A shock absorber's eye sits off centre between two lever plates on an M8 bolt. This part fills the wider side and gives half of the eye's bearing surface.
- Datum: the middle of the eye, z along the bolt.
- Eye: bore 12, width 12, outside 20. It must swing freely while the bolt is tight.
- The lever plate's inner face is at z 23.6.
- A counterpart from the other side meets this part at z 0, with the same bearing surface.
- The bolt is tightened to 15 N m, about 9.4 kN.
- The shock pushes with up to 1,885 N.
- Exposed to water and grit. 800 a year.

The bolt's clamping force has to pass through the eye without gripping it. So the sleeve is a stepped tube: a nose that fills half the eye, and a thicker body that reaches the plate.

The nose is 11.94 in diameter, for 0.06 of running play, and 6.1 long. Two noses make 12.2 against an eye of 12, so the eye stays free by 0.2. The body is 16 in diameter up to z 23.6, and its shoulder guides the eye sideways. The bore is 8.2 for the bolt.

The end of the nose settles the material. With its chamfers the face measures 11.1 outside and 8.8 inside, 37 mm², and 9.4 kN puts about 256 MPa on it. That is nearly the yield of 6061-T6, so I use 7075-T6. The shock's 1,885 N on 12 × 12 is only 13 MPa. The part is turned and anodised.

CAD program (CadQuery, mm):

```python
"""Long eye sleeve."""

import cadquery as cq

EYE_BORE = 12
EYE_WIDTH = 12
EYE_PLAY = 0.2
ROCKER_THICK = 4
LEVER_THICK = 5
FLANGE = 0.8
END_PLAY = 0.5
GAP = FLANGE + END_PLAY
ROCKER_LANE = 12
NEAR_LANE = ROCKER_LANE + ROCKER_THICK + GAP  # each lever has one plate in the near lane and one in the far lane
FAR_LANE = NEAR_LANE + LEVER_THICK + GAP
RUNNING = 0.06

EYE_HALF = (EYE_WIDTH + EYE_PLAY) / 2
length = FAR_LANE
nose = EYE_HALF

result = (
    cq.Workplane("XY")
    .circle((EYE_BORE - RUNNING) / 2)
    .extrude(nose)
    .faces(">Z")
    .workplane()
    .circle(16 / 2)
    .extrude(length - nose)
    .faces("<Z or >Z")
    .edges()
    .chamfer(0.4)
    .faces(">Z")
    .workplane()
    .hole(8.2)
    .faces("<Z or >Z")
    .edges(cq.selectors.RadiusNthSelector(0))
    .chamfer(0.3)
)
```
